Please design the side guide for a sliding electronics tray in a round hull, one on each side, twenty a year. Heights are from the hull's axis, lengths from its front seam.

The hull is welded from aluminium 6061-T6, and the guide is welded into it. The bore is 288 mm. The tray is 190 mm wide; its underside runs 78 mm below the axis and the top edges of its sides 40 mm below. It enters from the rear, by hand, and may be well off line. Pulled 450 mm out it tips, and lifts against each guide with about 80 N.

On one side a stop plunger, M10×1, stands 84 mm out from the middle and 616 mm back, and catches a peg 48 mm below the axis. Leads up to 6 mm thick lie between guide and hull wall and need tying. Thin leads cross inward 90 mm below the axis, 355 and 473 mm back. Keep between 12 and 695 mm.

One bent section does three jobs. The web steers the tray with 1.5 mm to spare at the side, a 26 mm lip holds it down with 1.5 mm above, and the space behind the web is a trough for the leads. It is 3 mm sheet, 5052-H32, which bends and welds well. The tray's side pushes up close to the web, so 80 N hardly bends the lip.

The web is 568 mm long. At each end a 25 mm high tongue runs on and flares outward by 27°, which opens the mouth about 19 mm per side for a tray that arrives crooked. Overall it is about 674 mm.

Both ends are alike, with a plunger hole 20 mm in from each end of the lip. The same part therefore serves left and right, turned end for end. Five slots of 90 × 16 mm, centred 90 mm below the axis, take the ties and pass the crossing leads.

The part in build123d (millimetres):

```python
"""Tray guide. Drawn for the right side: z up from the hull's axis, y aft from the guide's middle, which lies 352 mm behind the front seam; both ends are alike. The web guides the tray, the lip holds it down, and the hull's leads lie behind the web, tied through its windows."""

from math import cos, radians, sin, sqrt
from build123d import *

HULL_D = 300
HULL_WALL = 6
HULL_BORE = HULL_D - 2 * HULL_WALL
TRAY_W = 190
TRAY_Z = -78
TRAY_SIDE = 38
TRAY_BEND = 3
RAIL_T = 3
RAIL_GAP = 1.5
GUIDE_SPAN, GUIDE_LIP, GUIDE_WINDOW, GUIDE_WINDOW_Z, GUIDE_WINDOWS = (68, 636), 26, (90, 16), -90, 5
FLARE_AT = 14
FLARE_L = 42
FLARE_ANGLE = 27
FLARE_Z = (-77, -52)
GUIDE_X, GUIDE_TOP, GUIDE_L = TRAY_W / 2 + RAIL_GAP + RAIL_T, TRAY_Z + TRAY_SIDE + RAIL_GAP + RAIL_T, GUIDE_SPAN[1] - GUIDE_SPAN[0]
GUIDE_FOOT = -sqrt((HULL_BORE / 2) ** 2 - GUIDE_X**2)
PLUNGER_X = 84
PLUNGER_INSET = 20
PLUNGER_THREAD = 10
CUT = Mode.SUBTRACT


def corners_at(builder, *points):
    return [builder.vertices().sort_by_distance((*p, 0))[0] for p in points]


def bent_strip(corners, thickness, radius):
    """The edge view of a bent strip: corners run along one face, and the metal lies to their left."""
    points = [Vector(p) for p in corners]
    ways = [(b - a).normalized() for a, b in zip(points, points[1:])]
    lefts = [Vector(-w.Y, w.X) for w in ways]
    shifts = [lefts[0], *[(a + b) / (1 + a.dot(b)) for a, b in zip(lefts, lefts[1:])], lefts[-1]]
    others = [p + s * thickness for p, s in zip(points, shifts)]
    with BuildSketch() as strip:
        Polygon(*[(p.X, p.Y) for p in points + others[::-1]], align=None)
        for k in range(1, len(points) - 1):
            inner, outer = (others[k], points[k]) if ways[k - 1].cross(ways[k]).Z > 0 else (points[k], others[k])
            fillet(corners_at(strip, (inner.X, inner.Y)), radius)
            fillet(corners_at(strip, (outer.X, outer.Y)), radius + thickness)
    return strip.sketch


SIDES = (-1, 1)
GUIDE_SECTION = [(GUIDE_X, GUIDE_FOOT), (GUIDE_X, GUIDE_TOP), (GUIDE_X - GUIDE_LIP, GUIDE_TOP)]
FLARE_KNEE = GUIDE_L / 2 + FLARE_AT
FLARE_SECTION = [(GUIDE_X, GUIDE_L / 2), (GUIDE_X, FLARE_KNEE), (GUIDE_X + FLARE_L * sin(radians(FLARE_ANGLE)), FLARE_KNEE + FLARE_L * cos(radians(FLARE_ANGLE)))]

with BuildPart() as guide:
    extrude(Plane.XY.offset(FLARE_Z[0]) * bent_strip(FLARE_SECTION, RAIL_T, TRAY_BEND), FLARE_Z[1] - FLARE_Z[0], dir=(0, 0, 1))
    mirror(about=Plane.XZ)
    extrude(Plane.XZ * bent_strip(GUIDE_SECTION, RAIL_T, TRAY_BEND), GUIDE_L / 2, both=True)
    with BuildSketch(Plane.YZ.offset(GUIDE_X)):
        with Locations((0, GUIDE_WINDOW_Z)), GridLocations(GUIDE_L / GUIDE_WINDOWS, 1, GUIDE_WINDOWS, 1):
            SlotOverall(*GUIDE_WINDOW)
    extrude(amount=-RAIL_T, mode=CUT)
    with Locations(*[(PLUNGER_X, side * (GUIDE_L / 2 - PLUNGER_INSET), GUIDE_TOP) for side in SIDES]):
        Hole(PLUNGER_THREAD / 2, RAIL_T)

result = guide.part
```
